A service ladder runs up behind the rear corner of a crane's mast. Short horizontal arms of 50 mm square tube already stick out from the mast. From the rear face of each arm, something must reach backward and hold both stiles of the ladder.

Measured backward from the arm's rear face, the stiles' screw lines lie at 27.5 and 452.5 mm. Each stile is 25 mm wide and is held by one M8 screw, put in from the ladder's side; the back of the ladder must lie flush with the end of the arm.

Worst load: a fall arrest of 6 kN, straight down at the ladder's middle, 240 mm from the arm, all on one support.

The hall is dry. Two ladder lengths with two supports each make 160 pieces a year.

This is a cantilever held at one end, so a closed section suits it. I use the same 50 mm square tube as the arm, so their tops and bottoms come level. Its side is set level with the arm's end before welding, and the ladder's back then lies flush with that end. The top and bottom walls, which carry the bending, end over the arm's rounded corners, so the weld fills the grooves there with a throat of at least 5 mm.

A fall arrest gives 6 kN × 240 mm = 1.44 kN·m at the weld. Tube of 50 × 50 × 5 mm in S355 has a section modulus of about 10,800 mm³ with its rounded corners, so it sees 133 MPa.

The wall does a second job. An M8 thread tapped straight into 5 mm of steel has four turns, which is enough to hold a stile against the tube, and no nut is needed inside.

The length is 480 mm, which leaves 15 mm beyond each stile. The piece is sawn square at both ends, and its two holes, 425 mm apart, are tapped after welding so that they line up with the ladder.

The part in CadQuery (millimetres):

```python
"""Ladder rest. The origin is the middle of the tube: the arm's rear face lies at y = -240, and the ladder on the +x side."""

import cadquery as cq

LADDER_W = 400
STILE_W = 25
LADDER_TUBE = 50
LADDER_WALL = 5
STILE_Y, REST_L = (LADDER_W + STILE_W) / 2, 480
SIDES = (-1, 1)


def box_tube(w, h, wall, length, corner=2):
    outer = cq.Workplane("XY").box(w, length, h).edges("|Y").fillet(corner * wall)
    inner = (
        cq.Workplane("XY")
        .box(w - 2 * wall, length, h - 2 * wall)
        .edges("|Y")
        .fillet((corner - 1) * wall)
    )
    return outer.cut(inner)


REST_SEATS = [(s * STILE_Y, 0) for s in SIDES]

tube = box_tube(LADDER_TUBE, LADDER_TUBE, LADDER_WALL, REST_L)
seat_holes = (
    cq.Workplane("YZ", origin=(LADDER_TUBE / 2, 0, 0))
    .pushPoints(REST_SEATS)
    .circle(8 / 2)
    .extrude(-LADDER_WALL)
)

result = tube.cut(seat_holes)
```
